- The part closes the top and both ends of a power supply case and lifts off upwards for service.
- Datum: centre of the case in x and y; z from the shelf that the case stands on.
- Side plates: inner faces x ±68.79, outer faces x ±70, top edge z 83.49, ends y ±148.49. M3 screws come through them at y ±143, z 78.6 and at y 0, z 78 on both sides, and also at y ±143, z 4.2 on the +x side.
- Chassis: end lips with outer faces at y ±148.79, each with a tapped M3 hole at x 0, z 5.4. Its +x lip fills y ±136 up to z 11.
- A heat sink inside has its flat top at z 83.79, with a tapped M3 hole at x −18, y −80. In a 10 g shock it pulls about 20 N.
- The end faces and top must have no projecting screw heads.
- Clean, dry bay; no finish that flakes. 1,000 a year.

One folded piece does all three faces: a top with two walls, in bare 1.21 mm aluminium 5052-H32, turret punched and press-braked. It comes off in one lift.

The side-plate screws need something to bite on, so eight tabs fold inwards behind the plates, each with a 4.4 mm hole for a clinch nut. The tabs are folded first, then the walls. Slots of 1.8 mm beside them keep the folds from tearing. The low tabs reach 12 mm in from the wall's outer face and stop 2 mm short of the chassis lip.

The top is 139.2 mm wide, so it overlaps the plates' top edges with 0.3 mm of air; a push near the edge lands on the plates. The walls end 0.4 mm above the shelf.

Each wall has one countersunk screw, and the top has one into the heat sink. A normal head is deeper than this sheet, so the 4.4 mm holes with a 6.2 mm countersink suit a 1.1 mm undercut head.

CAD program (FreeCAD, mm):

```python
"""Cover."""

import math
import FreeCAD as App
import Part
from FreeCAD import Vector

W, H = 140, 85
D = 300
T = 1.21  # cover and side plates
SKIRT = 0.4
TOP_W = 139.2
INNER = W / 2 - T  # inner face of a side plate
TAB_W, TAB_L, TAB_HOLE = 7.6, 12, 7
RELIEF, RELIEF_X = 1.8, 66.2
TAB_HIGH, TAB_LOW = 78.6, SKIRT + TAB_W / 2
WALL_TABS = [(-1, TAB_HIGH), (1, TAB_HIGH), (1, TAB_LOW)]  # side, height
TOP_TAB = 40
LIP_HOLE = 5.4
CSK = 6.2
CSK_HOLE = 4.4
CLINCH_M3 = 4.4
WEB_Y = 70
TOP_SCREW = (-18, WEB_Y)
X, Y, Z = Vector(1, 0, 0), Vector(0, 1, 0), Vector(0, 0, 1)

root = INNER - 2 * T  # where the tabs begin to bend


def notch(foot, out, along, length, depth):
    """Room for a tab, from foot to length along the edge, with a round-ended relief beyond it."""
    def p(x, y):
        return foot + out * x + along * y

    x = RELIEF_X + RELIEF / 2
    end = length + RELIEF
    lines = Part.makePolygon([p(x, length), p(root, length), p(root, 0), p(W, 0), p(W, end), p(x, end)])
    arc = Part.Arc(p(x, end), p(RELIEF_X, length + RELIEF / 2), p(x, length))
    return Part.Face(Part.Wire(lines.Edges + [arc.toShape()])).extrude(depth)


def flange(corner, out, up, width, length, t):
    """A square bend with its leg: the sheet runs along out to the outer corner, then along up."""
    axis = out.cross(up)
    centre = corner + (up - out) * (2 * t) - axis * (width / 2)

    def p(x, y):
        return centre + out * x + up * y

    c = math.sqrt(0.5)
    outer = Part.Arc(p(0, -2 * t), p(2 * t * c, -2 * t * c), p(2 * t, 0))
    leg = Part.makePolygon([p(2 * t, 0), p(2 * t, length - 2 * t), p(t, length - 2 * t), p(t, 0)])
    inner = Part.Arc(p(t, 0), p(t * c, -t * c), p(0, -t))
    edge = Part.LineSegment(p(0, -t), p(0, -2 * t))
    wire = Part.Wire([outer.toShape()] + leg.Edges + [inner.toShape(), edge.toShape()])
    return Part.Face(wire).extrude(axis * width)


def clinch_hole(side, y, z):
    return Part.makeCylinder(CLINCH_M3 / 2, T, Vector(side * INNER, y, z), X * -side)


def countersink(point, axis):
    """A 90 degree countersunk hole through the sheet, its head facing along axis."""
    hole = Part.makeCylinder(CSK_HOLE / 2, T, point, axis * -1)
    head = Part.makeCone(CSK / 2, CSK_HOLE / 2, (CSK - CSK_HOLE) / 2, point, axis * -1)
    return hole.fuse(head)


# top plate
top_l = D - 2 * (H - TAB_HIGH) + TAB_W
top = Part.makeBox(TOP_W, top_l, T, Vector(-TOP_W / 2, -top_l / 2, H - T))
top = top.fuse(Part.makeBox(2 * RELIEF_X, D - 4 * T, T, Vector(-RELIEF_X, 2 * T - D / 2, H - T)))
top = top.removeSplitter()
for side in (-1, 1):
    for along in (Y * -1, Y):
        top = top.cut(notch(Vector(0, 0, H - T), X * side, along, TOP_TAB / 2, Z * T))

# end wall, bent down from the top
wall = Part.makeBox(W, T, TAB_HIGH + TAB_W / 2 - SKIRT, Vector(-W / 2, -D / 2, SKIRT))
wall = wall.fuse(flange(Vector(0, -D / 2, H), Y * -1, Z * -1, 2 * RELIEF_X, H - SKIRT, T))
wall = wall.removeSplitter()
for side, z in WALL_TABS:
    up = math.copysign(1, H / 2 - z)  # the relief is on the side towards mid-height
    wall = wall.cut(notch(Vector(0, -D / 2, z - up * TAB_W / 2), X * side, Z * up, TAB_W, Y * T))
wall = wall.multiFuse([flange(Vector(side * INNER, -D / 2, z), X * side, Y, TAB_W, TAB_L, T)
                       for side, z in WALL_TABS]).removeSplitter()
for side, z in WALL_TABS:
    wall = wall.cut(clinch_hole(side, TAB_HOLE - D / 2, z))
wall = wall.cut(countersink(Vector(0, -D / 2, LIP_HOLE), Y * -1))

# both end walls and the top tabs
tabs = [flange(Vector(side * INNER, 0, H), X * side, Z * -1, TOP_TAB, TAB_L, T) for side in (-1, 1)]
cover = top.multiFuse([wall, wall.mirror(Vector(0, 0, 0), Y)] + tabs).removeSplitter()
for side in (-1, 1):
    cover = cover.cut(clinch_hole(side, 0, H - TAB_HOLE))
cover = cover.cut(countersink(Vector(TOP_SCREW[0], TOP_SCREW[1] - D / 2, H), Z))

result = cover
Part.show(result)
```
